A display cabinet needs its floor board, which is also the lowest display level and joins the case to a plinth beneath. All positions are from the middle of the rear edge.

- Side walls: 764 mm apart, 344 mm deep, with holes for 8 x 35 mm dowels, 12 mm deep, 50, 135, 220 and 305 mm from the rear, at this board's mid-thickness.
- Back panel: 9 mm thick, enters 7.5 mm from above, front face 19 mm from the rear.
- Plinth: 8 mm dowels stand 11.5 mm up from it, at 200 mm either side, 35 and 335 mm from the rear; and at 365 mm either side, 95 and 275 mm from the rear.
- Plinth blocks: 4 mm screws come up 14 mm, at 310 and 342 mm either side, 76 and 294 mm from the rear.
- Levelling feet at 326 mm either side, 48 and 322 mm from the rear, are turned from above with a 4 mm hexagon key; the access must close neatly.
- 250 N spread load; 200 boards a year.

The plinth supports this board near its edges, so 250 N asks little of it. I make it of painted 18 mm MDF, 764 x 344 mm. That thickness takes the 14 mm screws in 14.5 mm pilots with 3.5 mm left, so the display surface stays unbroken there.

The only holes that go through are four of 8 mm over the feet. They pass the hexagon key, and a standard ribbed cap closes each one.

Dowel holes meet from two directions: 25 mm deep from the ends and 12 mm deep from below. The outer plinth dowels, 95 and 275 mm from the rear, fall between the end dowels at 50 and 135 mm and at 220 and 305 mm, so the holes don't run into each other.

The back's groove, 9.5 mm wide and 8 mm deep, is cut right through to the ends, where the side walls hide it. The router does the faces and a boring jig the ends.

The part in OpenSCAD (millimetres):

```openscad
// Bottom.

$fn = 96;

WIDTH = 800;
DEPTH = 370;
BOARD = 18;
DOOR_T = 22;
DOOR_GAP = 4;  // room behind a shut door, to press it in
BOX_D = DEPTH - DOOR_T - DOOR_GAP;
INNER_W = WIDTH - 2 * BOARD;
BACK_T = 9;
BACK_FACE = 19;
GROOVE_W = BACK_T + 0.5;
GROOVE_D = 8;
GROOVE_Y = GROOVE_W / 2 - BACK_FACE;

// glued dowels
DOWEL_D = 8;
DOWEL_L = 35;
DOWEL_IN_FACE = 11.5;
FACE_BORE = DOWEL_IN_FACE + 0.5;
EDGE_BORE = DOWEL_L - DOWEL_IN_FACE + 1.5;
BOX_DOWEL_Y = [for (i = [0:3]) -50 - 85 * i];

// pilot drill for each 4 mm wood screw
PILOT = 2.8;
PILOT_DEEP = 14.5;

INSET = DEPTH - BOX_D;
PLINTH_W = WIDTH - 2 * INSET;
PLINTH_D = DEPTH - 2 * INSET;
PLINTH_Y = -DEPTH / 2;

// from each rail's middle
LONG_DOWEL = 200;
SHORT_DOWEL = 90;

BLOCK = 60;
HOUSING_D = 12;
FOOT_IN = 16;

// the plinth blocks' screws, behind and beside each foot
BLOCK_SCREW_IN = 28;
BLOCK_SCREW = 16;

FOOT_X = (PLINTH_W - BLOCK) / 2 - BOARD;
FOOT_Y = PLINTH_D / 2 - BOARD + HOUSING_D - FOOT_IN;
KEY_HOLE = 8;
BOTH = [-1, 1];
EPS = 0.01;

FEET = [for (i = BOTH, j = BOTH) [i * FOOT_X, PLINTH_Y + j * FOOT_Y]];
BLOCK_SCREWS = [
    for (i = BOTH, j = BOTH, s = BOTH)
        [i * FOOT_X + s * BLOCK_SCREW, PLINTH_Y + j * (FOOT_Y - BLOCK_SCREW_IN)]
];
PLINTH_DOWELS = concat(
    [for (j = BOTH, s = BOTH) [s * LONG_DOWEL, PLINTH_Y + j * (PLINTH_D - BOARD) / 2]],
    [for (i = BOTH, s = BOTH) [i * (PLINTH_W - BOARD) / 2, PLINTH_Y + s * SHORT_DOWEL]]
);

// diameter, depth, mouths
BOTTOM_HOLES = [
    [PILOT, PILOT_DEEP, BLOCK_SCREWS],
    [DOWEL_D, FACE_BORE, PLINTH_DOWELS],
    [KEY_HOLE, BOARD + 0.5, FEET]
];

module back_groove() {
    translate([-INNER_W / 2 - EPS, GROOVE_Y - GROOVE_W / 2, BOARD / 2 - GROOVE_D])
        cube([INNER_W + 2 * EPS, GROOVE_W, GROOVE_D + EPS]);
}

module edge_bores() {
    for (i = BOTH, y = BOX_DOWEL_Y)
        translate([i * (INNER_W / 2 + EPS), y, 0])
            rotate([0, -i * 90, 0])
                cylinder(d = DOWEL_D, h = EDGE_BORE + EPS);
}

module bottom_holes() {
    for (hole = BOTTOM_HOLES, mouth = hole[2])
        translate([mouth[0], mouth[1], -BOARD / 2 - EPS])
            cylinder(d = hole[0], h = hole[1] + EPS);
}

module deck() {
    difference() {
        translate([0, -BOX_D / 2, 0])
            cube([INNER_W, BOX_D, BOARD], center = true);
        back_groove();
        edge_bores();
        bottom_holes();
    }
}

deck();
```
